Between a robot's base and its front column lies a fixed strip of deck. It passes the column's load down, and keeps spills out of the base where the cables go up.

Datum: x from the middle, y forward from mid-length, z 0 on top of the supports.
- Below: M6 threaded pillars, 8.7 diameter, at x ±46, y 247.2.
- Also below: a steel upstand 7 mm inside the body's outline, as high as the pillars, a foam seal along its outside, from 0.8 to 6.8 mm inside the outline, and a foam seal under the seam to the deck, from y 228.5 to 236.5.
- Above: the column's two feet, 86 × 23, centred at x ±60, y 247.2, bolted to those pillars. They are S235, 4.76 thick, with 7 mm bolt holes, and welded to the column.
- A cable pipe, 22 outside, stands at x 0, y 248.5 and must be joined watertight.
- The removable deck ends at y 232.8; its top is at z 3.04. The column's inner face is at y 233.5.
- Body outline: nose at y 270 for x ±134, sloping to x ±180 at y 246.
- Load: 720 N down.
- 1,000 a year.

One flat plate from side to side has no seam under the column. It is S235, 3.04 mm thick to lie flush with the deck, laser-cut, and coated after the pipe is welded in.

The rear edge lies at the column's inner face and leaves a 0.7 mm seam to the deck. The foam seal closes it from below, and reaches 3 mm under the plate. The other edges follow the body's outline 1 mm inside it, so the plate is 35.5 mm deep and 358 mm wide. There it presses on the outer foam seal, which keeps spills out.

The pipe's hole is 22.2 mm, a gap of 0.1 mm all round that a weld closes tight. Two 6.6 mm holes pass the column's bolts.

The feet are centred 14 mm outside the pillars. If the plate alone took that lever, half of 720 N would bend it all the way between the pillars, and hardest at the pipe's hole, where only 13.3 mm of its width is left: 360 N × 14 mm / 20.5 mm³ = 246 MPa, over the steel's 235 MPa. So the plate relies on the feet, which the column keeps from tilting. Even across a bolt hole, a foot bears the whole lever with 360 N × 14 mm / 60.4 mm³ = 83 MPa.

The part in CadQuery (millimetres):

```python
"""Front sill: the rear one with a hole for the pipe. Forward is -y here."""

import cadquery as cq

SHELL = 1.52
PLATE = 3.04
FIT_UP = 0.1  # between pieces that are welded edge to face
CLEAR = {2: 2.4, 3: 3.4, 4: 4.5, 5: 5.5, 6: 6.6}  # clearance holes by thread
SIDES = (1, -1)
HALF_W, HALF_L = 180, 270
NOSE_X, SIDE_Y = HALF_W - 46, HALF_L - 24
CORNER_R = 6
DECK_INSET = 1
ARCH_Y = 190
LINER_R = 43.5
LINER_Y = ARCH_Y + LINER_R
FOOT_Y = 247.2
BOLT_X = 46
HARNESS_Y = -248.5
PIPE_D = 22


def base_corners():
    """The base's eight corners, anticlockwise from the nose's left end."""
    half = [(NOSE_X, -HALF_L), (HALF_W, -SIDE_Y), (HALF_W, SIDE_Y), (NOSE_X, HALF_L)]
    return half + [(-x, -y) for x, y in half]


def make_rear_sill():
    """The end of the deck on which a column stands, with its tip toward -y."""
    end = (
        cq.Workplane("XY")
        .box(2 * HALF_W, HALF_L, PLATE, centered=(True, False, False))
        .translate((0, -LINER_Y - HALF_L, 0))
    )
    return (
        cq.Workplane("XY")
        .polyline(base_corners())
        .close()
        .offset2D(-DECK_INSET, "intersection")
        .extrude(PLATE)
        .edges("|Z and (<X or >X)")
        .fillet(CORNER_R + SHELL - DECK_INSET)
        .intersect(end)
        .faces(">Z")
        .workplane(origin=(0, 0, 0))
        .pushPoints([(s * BOLT_X, -FOOT_Y) for s in SIDES])
        .hole(CLEAR[6])
    )


result = (
    make_rear_sill()
    .faces(">Z")
    .workplane(origin=(0, 0, 0))
    .pushPoints([(0, HARNESS_Y)])
    .hole(PIPE_D + 2 * FIT_UP)
)
```
